This is the floor of a resin machine's base, 100 a year. Measure from the frame's front left corner, x right, y back. It rests on level tubes 60 mm wide: across at x 30, 858, 1440, 2022 and 2330, and lengthwise at y 505 from x 60 to 828. Front and rear posts leave y 60 to 970; side panels need the outer 25 mm at both ends. M5 threads wait at x 48 and 2312 (y 165, 865) and at x 144 and 744 (y 505). Cable trays are screwed on from above with M4 at (920, 436), (1160, 436), (1270, 550), (1270, 790), (1380, 900) and (2140, 900). An electrical box of about 28 kg stands at x 79 to 809, y 357 to 477; angles hold its back to the tube at y 505, under the two screws there, and to a like tube above. Its 92 mm square fan at (139, 415) draws air from below. A 300 mm square tray with a 40 mm rim, welded on at (2148, 556), holds a 22 kg pail of waste solvent, whose heavy fumes must drain out nearby.

The tubes carry this sheet every 300 to 830 mm, so it can stay flat: 1.2 mm DC01, laser-cut, 2300 × 904 mm. That leaves 3 mm to the posts at front and rear, and 30 mm at each end for the panels.

The pail stands between the tubes at x 2022 and 2330. The welded tray's rim nearly bridges that gap and stiffens the thin sheet. The electrical box's angles, once tight, take its weight to the tubes, so the sheet need not carry it.

Six holes of 6.6 mm take the M5 screws, with 0.8 mm to spare on each side. Welding can move a 2.3 m frame by more than that, so the tubes are drilled for their threads once the frame is welded. The cable trays' six holes are 5.4 mm for M4 clinch nuts, since nobody can hold a nut under the floor.

The fan gets a 100 mm square opening. Nine slots, 8 × 120 mm, lie in front of the pail around (2170, 280), clear of the tubes. Solvent fumes sink and leave there, 2 m from the fan.

CAD program (build123d, mm):

```python
"""Floor sheet, drawn about its middle, which lies at x 1180, y 515 from the frame's front left corner; z = 0 is its underside."""

import math
from build123d import *

RIGHT = (1, 0, 0)
BACK = (0, 1, 0)
FRONT = (0, -1, 0)
UP = (0, 0, 1)
BOTH = (-1, 1)
CUT = Mode.SUBTRACT
STANDING = (Align.CENTER, Align.CENTER, Align.MIN)
T12 = 1.21
T15 = 1.52
T30 = 3.04
T48 = 4.76
CLEAR = {3: 3.4, 4: 4.5, 5: 5.5, 6: 6.6, 8: 9}
CLINCH = {3: (4.2, 6.3, 1.5), 4: (5.4, 7.9, 2), 5: (6.4, 8.7, 2), 6: (8.7, 11, 4)}  # shank, body, height
PLUG = (16, 12, 5)  # keyed socket on each motor
LENGTH, DEPTH, FRAME_LOW, FRAME_TOP = 2360, 1030, 90, 910
TUBE = 60
SPAN = DEPTH - 2 * TUBE
SILL = FRAME_LOW + TUBE
BEARER_X = (858, 1440, 2022)
STRINGER, STRINGER_Y, STRINGER_HOLE = BEARER_X[0] - 1.5 * TUBE, 505, 300
PEG_X = 350
PEG_IN = 12
TABLE_DEEP = 680
VENT = (8, 120)
VENT_PITCH = 20
FLOOR_VENTS_AT = (2170, 280)
BEAM_W = 80
BEAM_H = 60
BEAM_TOP = FRAME_TOP + BEAM_H
TROUGH_FRONT = TABLE_DEEP + BEAM_W
TROUGH_W = DEPTH - TABLE_DEEP - 2 * BEAM_W
TROUGH_Y = TROUGH_FRONT + TROUGH_W / 2
BELT_Y = 811
BELT_Z = 940.7
DRIVE_X = 2210
CHEEK_REAR = 27
STAGE_CENTRES = 94.65
CABLE_HOLE, CABLE_SLOT, X_SLEEVE, Y_SLEEVE = (2278, 900), (24, 60), 35, 31
X_MOTOR_L = 80
PEDESTAL_X = 2158
PILLAR_L = 120
PEDESTAL_H = PILLAR_L + T30
PEDESTAL_TOP, PEDESTAL_MID = BEAM_TOP + PEDESTAL_H, ((PEDESTAL_X + LENGTH) / 2, TROUGH_Y)
MAST_AT, MAST_D, MAST_WALL, MAST_IN, MAST_RISE, MAST_REACH, MAST_THROUGH = (2286, 777), 45, 3, 45, 433, 261, 14
MAST_BEND = 68  # 1.5 diameters, the tightest that the tube bender draws
BOX_W, BOX_H, BOX_DEEP, BOX_LEAN, BOX_R = 352, 244, 104, 18, 3
BUTTONS = [(143, 91.5 - 61 * k) for k in range(4)]
BEACON_AT, BEACON_H = (2286, 975), 302
BOARD_H = 690
BOARD_AT = (TUBE + STRINGER / 2, STRINGER_Y - TUBE / 2, SILL + T12 + BOARD_H / 2)
FAN = 92
FAN_AT = (-305, 60)
DIN_Y = -230
TERMINALS = (240, 50, 80)
BREAKER_X, CONTACTOR_X, SAFETY_RELAY_X, FUSES_X, TERMINALS_X = -240, -165, -85, -35, 135
GLAND_AT = (-298, 39)
GLAND_PITCH = (14, 15)
SHORT_DUCT = 340
LONG_DUCT = 860
DUCT_X = 1270
DUCTS = ((SHORT_DUCT, (1040, BOARD_AT[1] - GLAND_AT[1]), 0), (SHORT_DUCT, (DUCT_X, 670), 90), (LONG_DUCT, (1760, CABLE_HOLE[1]), 0))  # length, middle, turn


def aim(at, z, x=None):
    """A place at a point, with its own z along z."""
    return Location(Plane(at, x_dir=x, z_dir=z))


def four(a, b=None, at=(0, 0)):
    """The corners of a rectangular hole pattern."""
    return [(at[0] + i * a / 2, at[1] + j * (b or a) / 2) for i in BOTH for j in BOTH]


def on_z(z, spots):
    return [(x, y, z) for x, y in spots]


def shifted(spots, by, sign=1):
    return [(x + sign * by[0], y + sign * by[1]) for x, y in spots]


def boss(d, spots, way, length, mode=Mode.ADD):
    with Locations(*[aim(spot, way) for spot in spots]):
        Cylinder(d / 2, length, align=STANDING, mode=mode)


def holes(d, spots, way, depth):
    """Through or flat-bottomed holes; at a thread's diameter they are tapped."""
    boss(d, spots, way, depth, CUT)


def oblong(w, h, r=0, spots=((0, 0),)):
    with BuildSketch(mode=Mode.PRIVATE) as shape:
        with Locations(*spots):
            if r >= min(w, h) / 2:
                SlotOverall(max(w, h), min(w, h), rotation=0 if w > h else 90)
            elif r:
                RectangleRounded(w, h, r)
            else:
                Rectangle(w, h)
    return shape.sketch


def prism(sketch, axis, start, end, mode=Mode.ADD):
    """Extrudes a sketch along an axis; it is drawn in (y, z), (x, z) or (x, y)."""
    plane, way = {"X": (Plane.YZ.offset(start), RIGHT), "Y": (Plane.XZ.offset(-start), BACK), "Z": (Plane.XY.offset(start), UP)}[axis]
    extrude(plane * sketch, amount=end - start, dir=way, mode=mode)


def vents(at):
    prism(oblong(*VENT, VENT[0] / 2, [(at[0] + VENT_PITCH * k, at[1]) for k in range(-4, 5)]), "Z", 0, T15, CUT)


def duct_holes(length):
    return [(s * (length / 2 - 50), 0) for s in BOTH]


def duct_screws():
    return [(at[0], at[1] + x) if turn else (at[0] + x, at[1]) for length, at, turn in DUCTS for x, _ in duct_holes(length)]


def gland_hole(layer, level):
    return (2 - level) * GLAND_PITCH[0], (layer - 1) * GLAND_PITCH[1]


BASE = Location()
X_DRIVE = Pos(DRIVE_X, BELT_Y, BELT_Z)
BOARD = aim(BOARD_AT, FRONT, RIGHT)
MAST = Pos(*MAST_AT, PEDESTAL_TOP - MAST_IN)
BOX_BACK = MAST * aim((MAST_REACH, 0, MAST_RISE), (math.cos(math.radians(BOX_LEAN)), 0, math.sin(math.radians(BOX_LEAN))), BACK)
BOX = BOX_BACK * Pos(0, 0, T48 / 2)


def point(place, at=(0, 0, 0)):
    return [round(v, 4) for v in (place * Pos(*at)).position]


def heading(place, way=UP):
    return [round(v, 6) for v in (place * Pos(*way)).position - place.position]


X_MOTOR = X_DRIVE * aim((0, CHEEK_REAR, STAGE_CENTRES), BACK, RIGHT)
CABLES = []
POWER, SIGNAL, EARTH, AIR, FLUID, BRAID = "black rubber", "grey plastic", "#9ab520 plastic", "#3070c8 plastic", "white plastic", "stainless steel"


def cable(d, finish, *runs):
    """Each run is a body and the corners of the way on it. Corners bend at three diameters, or at their fourth number; between runs it hangs free."""
    through = []
    for body, *corners in runs:
        bends = [0, *[c[3] if len(c) > 3 else 3.2 * d for c in corners[1:-1]], 0]
        for a, b, leave, enter in zip(corners, corners[1:], bends, bends[1:]):
            start, leg = Vector(*a[:3]), Vector(*b[:3]) - Vector(*a[:3])
            marks = (leave, leg.length - enter) if leg.length > leave + enter + 1 else (leg.length * leave / (leave + enter),)
            through += [[body, point(Pos(start + leg.normalized() * mark)), heading(BASE, leg.normalized())] for mark in marks]
    CABLES.append({"d": d, "finish": finish, "through": through})


def within(place, *corners):
    return [point(place, corner) for corner in corners]


def edge(size, at, side, along=0):
    """A point on a unit's upper (1) or lower (-1) edge."""
    return at[0] + along, at[1] + side * size[1] / 2


def to_gland(layer, level, start=None):
    """From a terminal down to the line of its hole in the gland plate."""
    (v, height), = shifted([gland_hole(layer, level)], GLAND_AT)
    u, top = start or edge(TERMINALS, TERMINALS_AT, -1, 100 - 40 * level - 12 * layer)
    return within(BOARD, (u, top, height), (u, v, height))


def trayed(layer, level, *after, start=None):
    """Through the gland plate and both short trays; the outer layers turn into the long one. after: further corners (x, y) at the same height."""
    terminal, (u, y, z) = to_gland(layer, level, start)
    side = gland_hole(layer, level)[1]
    return terminal, *on_z(z, [(u, y), (DUCT_X + side, y), (DUCT_X + side, CABLE_HOLE[1] - side), *after])


def rising(way, z):
    return *way, (*way[-1][:2], z)


BREAKER_AT, CONTACTOR_AT, RELAY_AT, FUSES_AT, TERMINALS_AT = [(x, DIN_Y) for x in (BREAKER_X, CONTACTOR_X, SAFETY_RELAY_X, FUSES_X, TERMINALS_X)]
X_PLUG = point(X_MOTOR, (43 + PLUG[2], 0, PLUG[0] - X_MOTOR_L))
for pole, (d, finish, y, z, *rest) in enumerate((
        (7, SIGNAL, 880, 975, *within(MAST, (0, -6, -70), (0, -6, MAST_RISE)), *within(BOX, (-6, -10, 30), (-6, -10, BOX_DEEP - 36))),
        (7, SIGNAL, 891, 990, *within(MAST, (0, 6, -55), (0, 6, MAST_RISE)), *within(BOX, (6, -14, 42), (*BUTTONS[3], 42), (*BUTTONS[3], BOX_DEEP - 35))),
        (7, POWER, 902, X_PLUG[2], (CABLE_HOLE[0], *X_PLUG[1:]), X_PLUG),
        (5, SIGNAL, 918, 1020, (*BEACON_AT, 1020), (*BEACON_AT, PEDESTAL_TOP - 35)))):
    if pole < 2:
        rest[1] = (*rest[1], MAST_BEND)
    cable(d, finish, ("frame", *rising(trayed(2, pole + 1, (CABLE_HOLE[0] - 80, CABLE_HOLE[1] - GLAND_PITCH[1]), (CABLE_HOLE[0], y)), z), *rest))

middle = (LENGTH / 2, DEPTH / 2)
fan, slots = shifted([(BOARD_AT[0] + FAN_AT[0], BOARD_AT[1] - FAN_AT[1]), FLOOR_VENTS_AT], middle, -1)
with BuildPart() as sheet:
    prism(oblong(LENGTH - TUBE, SPAN - 6, 5), "Z", 0, T12)
    holes(CLEAR[6], on_z(0, four(LENGTH - 2 * (TUBE - PEG_IN), 2 * PEG_X)), UP, T12)
    holes(CLEAR[6], [(BOARD_AT[0] + s * STRINGER_HOLE - LENGTH / 2, STRINGER_Y - DEPTH / 2, 0) for s in BOTH], UP, T12)
    holes(CLINCH[4][0], on_z(0, shifted(duct_screws(), middle, -1)), UP, T12)
    prism(oblong(FAN + 8, FAN + 8, 4, [fan]), "Z", 0, T12, CUT)  # the fan draws outside air, two metres from the pail
    vents(slots)

result = sheet.part
```
